Rib for a drone's outer wing panel, at x 1026 from the aircraft's middle. y is aft from the panel root's leading edge, z up from the chord line.

- Wing here: leading edge y 29, chord about 370 mm, skins about 54 mm apart at most, bonded to the rib.
- A strip laps the skins' seam inside the leading edge, back to about y 34. The rib starts behind it, at y 38.
- Main spar web: 3 mm at y 145, slotted from above to mid-height. Two 5 mm square carbon bars lie behind it, under the skins.
- A hinge spar's front face stands at y 336.7.
- A 30 mm joiner tube passes at y 118, z 10 and ends 23 mm outboard. The panel's root moment is 190 N·m at 3 g, reacted over 399 mm.
- A servo cover is screwed on from below with two 2.2 mm screws, at y 220 and 270.
- Foam strips 14 mm wide cross, their front edges at y 117 and 286 above, and y 94 and 286 below.
- Leads pass between y 178 and 196.

Two per aircraft, 200 a year.

Two things make this a heavy rib: it is the last support of the joiner, and screws enter its edge. The joiner can press on it with 190 / 0.399 = 476 N. In plywood 9 mm thick that is 476 / (30 × 9) = 1.8 MPa of bearing. The same thickness leaves 3.7 mm of wood on either side of a 1.6 mm pilot hole for the cover's screws.

It is laser cut, then drilled from below, 8 mm deep.

The joiner's hole is 30.3 mm, which leaves room for glue. The spar slot comes up from below to mid-height, so the rib drops over the web. Notches clear the carbon bars and the foam strips.

Windows take out the rest of the weight: y 50 to 90, 160 to 210 and 227 to 263. The middle one also passes the leads. The wood between and behind the last two stays solid where the screws go in.

The part in FreeCAD (millimetres):

```python
"""Panel rib B, drawn flat: x here is the brief's y (aft), y is its z (up), and z runs through the thickness from its middle."""

import math
import FreeCAD as App
import Part
from FreeCAD import Vector

WALL = 1.2
SEAM = 0.085  # half the bond line between two skins
BOND = 0.14  # bond line round ribs and formers
GAP = 0.6  # round hatches and between parts that come apart
PLY = 3
PLY_MID = 6
PLY_HEAVY = 9
CHORD, THICK, CAMBER, STRAIGHT_AFT = 415, 0.15, 0.04, 0.76
JOINT_X = 624
BEND_X = 1690
BEND_LEAD, BEND_CHORD = 73, 302  # leading edge's set-back and the chord where the tip begins
DIHEDRAL = 0.6
AILERON_FROM, AILERON_TO, AILERON_HINGE = 860, 1688, 0.845
HINGE_GAP = 1.2
SPAR_Y, WIRE_WAY = 145, (160, 224)
CAP = 5
JOINERS = {"main": (118, 30, 27, 320, 425), "rear": (258, 20, 17, 250, 245)}  # y, outside, bore, length in the centre wing and in the panel
PANEL_RIB_X = JOINT_X + GAP / 2 + PLY_MID / 2
RIB_NOSE = 9
CORE_SPAN = (649, 1678)
CORE_NOSE, CORE_CROWN, CORE_TAIL = {1: 0.17, -1: 0.1}, 0.39, 0.825  # shares of the chord where cores begin and end; nose and crown are stiff by their curve
CORE_PLAY = 2
BRIDGE_W = 14
CORES = {"nose": {1: (2, 117), -1: (2.5, 94)}, "rear": {1: (2, 286), -1: (4.5, 286)}}  # least thickness and y of the bridges, upper and lower
SERVO_W = 20
SERVO_SHAFT = 10
SERVO_DEEP = 37
BALL_UP = 9
AILERON_HORN_X = 1036
AILERON_SERVO_Y = 245
HORN_OUT = 13
COVER_T = 1.6
RAIL_IN = 17
TRAILING = 2 * (WALL + SEAM)
Z = Vector(0, 0, 1)


def steps(a, b, count):
    return [a + (b - a) * k / count for k in range(count + 1)]


def curve(points):
    spline = Part.BSplineCurve()
    spline.interpolate(Points=points, Parameters=[float(k) for k in range(len(points))])
    return spline.toShape()


def outline(*runs):
    """A closed wire: each run of points is a spline, and straight lines join the runs."""
    edges = []
    for run, following in zip(runs, runs[1:] + runs[:1]):
        edges.append(curve(run))
        edges.append(Part.LineSegment(run[-1], following[0]).toShape())
    return Part.Wire(edges)


def rounded(corners):
    """A face through corners (u, v) or (u, v, radius)."""
    points = [Vector(c[0], c[1], 0) for c in corners]
    runs = []
    for k, (p, c) in enumerate(zip(points, corners)):
        if len(c) == 2:
            runs.append([p])
            continue
        r = c[2]
        a = (points[k - 1] - p).normalize()
        b = (points[(k + 1) % len(points)] - p).normalize()
        half = a.getAngle(b) / 2
        middle_way = (a + b).normalize()
        reach = r / math.tan(half)
        runs.append([p + a * reach, p + middle_way * (r / math.sin(half) - r), p + b * reach])
    edges = []
    for run, following in zip(runs, runs[1:] + runs[:1]):
        if len(run) > 1:
            edges.append(Part.Arc(*run).toShape())
        edges.append(Part.LineSegment(run[-1], following[0]).toShape())
    return Part.Face(Part.Wire(edges))


def foil(s, thick, camber, side):
    """Height of the upper (1) or lower (-1) face at a share s of the chord: a four-digit section that runs straight to its trailing edge."""
    def naca(s):
        mean = camber * (s * (0.8 - s) / 0.16 if s < 0.4 else (0.2 + 0.8 * s - s * s) / 0.36)
        return mean + side * 5 * thick * (0.2969 * math.sqrt(s) - 0.126 * s - 0.3516 * s ** 2 + 0.2843 * s ** 3 - 0.1036 * s ** 4)
    slope = (naca(STRAIGHT_AFT + 0.001) - naca(STRAIGHT_AFT)) / 0.001
    return naca(min(s, STRAIGHT_AFT)) + slope * max(s - STRAIGHT_AFT, 0) - s * (naca(STRAIGHT_AFT) + slope * (1 - STRAIGHT_AFT))


def wing_station(x):
    """Leading edge, chord, thickness and camber of the room between the wing's skins."""
    t = max(x - JOINT_X, 0) / (BEND_X - JOINT_X)
    return BEND_LEAD * t + WALL, CHORD + (BEND_CHORD - CHORD) * t - 2 * WALL, THICK, CAMBER


def height(station, y, side):
    """Inner face of a skin at y."""
    lead, chord, thick, camber = station
    return chord * foil(min(max((y - lead) / chord, 0), 1), thick, camber, side) + side * SEAM


def on_skin(station, x, y, side, out=WALL):
    """A point on the skin's outside, over y of its inside, and the outward normal there."""
    normal = Vector(0, height(station, y - 1, side) - height(station, y + 1, side), 2).normalize() * side
    return Vector(x, y, height(station, y, side)) + normal * out, normal


class Flap:
    """A control surface in a frame on its hinge: x along it, y aft in the hinged face, z out of that face."""

    def __init__(self, hinge, trailing, thick, horn):
        self.along = (hinge[1] - hinge[0]).normalize()
        up = self.along.cross(trailing[0] - hinge[0]).normalize()
        self.place = App.Placement(hinge[0], App.Rotation(self.along, up.cross(self.along), up, "ZXY"))
        back = self.place.inverse()
        a, b = (back.multVec(p) for p in trailing)
        self.taper = (b.y - a.y) / (b.x - a.x)
        self.chord = a.y - self.taper * a.x
        self.wedge = (thick - TRAILING) / self.chord
        self.horn = back.multVec(horn).x
        self.ball = Vector(self.horn, 3, -self.thickness(self.horn, 0) - HORN_OUT)

    def thickness(self, x, y):
        return TRAILING + self.wedge * (self.chord + self.taper * x - y)


def hinge_point(station, x, share, side=1):
    return on_skin(station, x, station[0] + share * station[1], side)[0]


def wing_flap(station, span, share, horn_x):
    hinge = [hinge_point(station(x), x, share) for x in span]
    trailing = [Vector(x, station(x)[0] + station(x)[1] + WALL, TRAILING / 2) for x in span]
    thick = hinge[0].z - hinge_point(station(span[0]), span[0], share, -1).z
    return Flap(hinge, trailing, thick, hinge_point(station(horn_x), horn_x, share))


def lying_servo(flap, station, y):
    """The servo's origin under a cover: its shaft points inboard along the hinge."""
    x = flap.place.multVec(flap.ball).x + BALL_UP + SERVO_DEEP / 2
    skin_point, out = on_skin(station(x), x, y, -1)
    aft = flap.along.cross(out).normalize()
    origin = skin_point - out * (SERVO_W / 2 + 1) - aft * SERVO_SHAFT
    return origin + flap.along * (flap.horn + BALL_UP - (origin - flap.place.Base).dot(flap.along))


AILERON = wing_flap(wing_station, (AILERON_FROM, AILERON_TO), AILERON_HINGE, AILERON_HORN_X)
AILERON_SERVO = lying_servo(AILERON, wing_station, AILERON_SERVO_Y)


def cover_seats(x, station, y):
    points = [on_skin(station, x, y + d, -1, WALL + SEAM + COVER_T) for d in (-25, 25)]
    return [(p, -n) for p, n in points]


def plate(face, thick, cuts=(), holes=()):
    part = face.extrude(Z * (thick / 2)).fuse(face.extrude(Z * (-thick / 2))).removeSplitter()
    for cut in cuts:
        part = part.cut(cut.translated(Z * -thick).extrude(Z * (2 * thick)))
    for at, way, d, depth in holes:
        part = part.cut(Part.makeCylinder(d / 2, depth, at, way))
    return part


def disc(u, v, d):
    return Part.Face(Part.Wire(Part.makeCircle(d / 2, Vector(u, v, 0))))


def slot(u, width, v0, v1):
    return rounded([(u - width / 2, v0), (u + width / 2, v0), (u + width / 2, v1), (u - width / 2, v1)])


def middle(station, y):
    return (height(station, y, 1) + height(station, y, -1)) / 2


def rib_face(station, start, end):
    ys = [start + (end - start) * t ** 1.8 for t in steps(0, 1, 18)]
    runs = [[on_skin(station, 0, y, side, -BOND)[0] for y in ys] for side in (1, -1)]
    runs = [[Vector(y, p.z, 0) for p, y in zip(run, [start, *(p.y for p in run[1:-1]), end])] for run in runs]
    return Part.Face(outline(runs[0], runs[1][::-1]))


def lightening(station, y0, y1, flange=8):
    (a, b), (c, d) = ((height(station, y, -1) + flange, height(station, y, 1) - flange) for y in (y0, y1))
    r = min(b - a, d - c) * 0.3
    return rounded([(y0, a, r), (y1, c, r), (y1, d, r), (y0, b, r)])


def spar_slot(station, y):
    return slot(y, PLY + 0.2, -40, middle(station, y) + 0.1)


CAP_Y = SPAR_Y + PLY / 2 + 0.1 + CAP / 2
CAPS = (PANEL_RIB_X + PLY_MID / 2 + 0.1, AILERON_TO - 8)


def cap_z(side, x):
    """Middle of a straight spar cap that lies as close to its skin as it can."""
    x0, x1 = CAPS
    room = lambda u: min(side * height(wing_station(u), CAP_Y + k * CAP / 2, side) for k in (-1, 1)) - 0.1 - CAP / 2
    line = lambda u: room(x0) + (room(x1) - room(x0)) * (u - x0) / (x1 - x0)
    return side * (line(x) + min(room(u) - line(u) for u in steps(x0, x1, 20)))


def cap_notches(x):
    return [slot(CAP_Y - 0.05, CAP + 0.5, *sorted((cap_z(side, x) - side * (CAP / 2 + 0.12), side * 80))) for side in (-1, 1)]


def under_skin(x, y, side):
    return on_skin(wing_station(x), x, y, side, -BOND)[0]


def chord_y(x, share):
    lead, chord, *_ = wing_station(x)
    return lead + share * chord


def core_bridge(field, side):
    return CORES[field][side][1], CORES[field][side][1] + BRIDGE_W


def core_field(field, side, x):
    """Front and rear edge of a core: ahead of the main spar, or behind it."""
    if field == "nose":
        return chord_y(x, CORE_NOSE[side]), SPAR_Y - PLY / 2 - CORE_PLAY
    behind_cap = CAP_Y + CAP / 2 + CORE_PLAY
    return chord_y(x, CORE_CROWN) if side > 0 else behind_cap, chord_y(x, CORE_TAIL)


def core_corners(field, side):
    x0, x1 = CORE_SPAN
    return [(x, core_field(field, side, x)[k]) for x, k in ((x0, 0), (x1, 0), (x1, 1), (x0, 1))]


def core_place(field, side):
    """A point on a core's flat back, and the normal toward its skin."""
    a, b, c, d = corners = [under_skin(x, y, side) for x, y in core_corners(field, side)]
    out = (c - a).cross(d - b).normalize() * side
    return min(corners, key=out.dot) - out * CORES[field][side][0], out


def core_notches(x):
    """Where the cores' bridges cross a rib."""
    notches = []
    for field in CORES:
        for side in (1, -1):
            origin, out = core_place(field, side)
            back = origin - out * 0.5
            y0, y1 = core_bridge(field, side)
            floor = [(y, (back - Vector(x, y, 0)).dot(out) / out.z) for y in (y0 - CORE_PLAY - 1, y1 + CORE_PLAY + 1)]
            notches.append(rounded([*floor, *((y, side * 80) for y, _ in floor[::-1])]))
    return notches


def joiner_z(name):
    return middle(wing_station(0), JOINERS[name][0])


def joiner_holes(x):
    drop = (x - JOINT_X) * math.tan(math.radians(DIHEDRAL))
    return [disc(y, joiner_z(name) - drop, d + 0.3) for name, (y, d, _, _, reach) in JOINERS.items() if x < JOINT_X + reach]


PANEL_RIB_WINDOWS = [(50, 90), (227, 263)]
SPAR_BACK = HINGE_GAP / 2 + 1.2 + PLY / 2  # a hinge spar's middle lies this far ahead of the hinge


def hinge_y(x):
    return hinge_point(wing_station(x), x, AILERON_HINGE).y


def make_panel_rib_b():
    x, thick = round(AILERON_SERVO.x) - RAIL_IN, PLY_HEAVY
    station = wing_station(x + thick / 2)
    end = hinge_y(x + thick / 2) - SPAR_BACK - PLY / 2 - 0.1
    seats = cover_seats(x, wing_station(x), AILERON_SERVO_Y)
    windows = [lightening(station, WIRE_WAY[0], 210), *(lightening(station, *span, 9) for span in PANEL_RIB_WINDOWS)]
    cuts = [*windows, spar_slot(wing_station(x), SPAR_Y), *joiner_holes(x), *cap_notches(x), *core_notches(x)]
    holes = [(Vector(at.y, at.z, 0), Vector(way.y, way.z, 0), 1.6, 11) for at, way in seats]
    return plate(rib_face(station, station[0] + RIB_NOSE, end), thick, cuts, holes)


result = make_panel_rib_b()
Part.show(result)
```
